A drone stands on the ends of two carbon skid tubes, 14 mm in outside diameter. Each end needs a foot that softens the landing, grips smooth surfaces and closes the tube. The lowest neighbour, a fitting at the skid's middle, reaches 10.3 mm below the tube's axis and must stay off the ground even in a bad landing, when one foot alone may take 190 N. Feet wear out, so a user should be able to change one by hand. They meet sun, rain and stones. With four on each aircraft, that makes 1,200 a year.

EPDM rubber cushions, grips and stands sun and rain, and one simple moulding does all three jobs.

The foot is 26 mm across, so it holds the tube's axis 13 mm up. That leaves 2.7 mm for the rubber's squash and the tube's bending together before the skid's middle touches. About 6 mm of rubber lies under the tube; whether it stays clear at 190 N is still to be tested.

The bore is 13.4 mm on a 14 mm tube. The rubber stretches by 4.5% and grips without glue, so a worn foot pulls off by hand. The tube enters 22 mm deep, and 6 mm of rubber covers its sharp carbon end.

The mouth tapers down to 20 mm, which halves the step up from the tube, from 6 mm to 3 mm. Grass slides past more easily, but can still catch there. The far end is rounded by 6 mm. Two shallow rings run round the outside. The mould parts along the axis, and a pin forms the bore.

The part in CadQuery (millimetres):

```python
"""Skid cap: the foot, stood upright on its mouth. The tube's axis is z, the mouth lies at z = 0 and the closed end is on top."""

import cadquery as cq

SKID_D = 14
CAP_D, CAP_L, CAP_END, CAP_GRIP = 26, 28, 6, 0.6
CAP_RINGS, CAP_RING_W, CAP_RING_DEPTH = (11, 17), 2, 0.4


def turned(profile):
    """Revolves (radius, height) points about z."""
    return cq.Workplane("XZ").polyline(profile).close().revolve(360, (0, 0, 0), (0, 1, 0))


def cap_skin():
    skin = turned([(0, 0), (CAP_D / 2 - 3, 0), (CAP_D / 2, 6), (CAP_D / 2, CAP_L), (0, CAP_L)])
    skin = skin.edges(cq.selectors.NearestToPointSelector((0, 0, 6))).fillet(3)
    skin = skin.faces(">Z").edges().fillet(6)
    for z in CAP_RINGS:
        skin = skin.cut(turned([(CAP_D / 2, z - CAP_RING_W / 2), (CAP_D / 2, z + CAP_RING_W / 2), (CAP_D / 2 - CAP_RING_DEPTH, z)]))
    return skin


cap = cap_skin().cut(cq.Workplane("XY").circle((SKID_D - CAP_GRIP) / 2).extrude(CAP_L - CAP_END))

result = cap
```
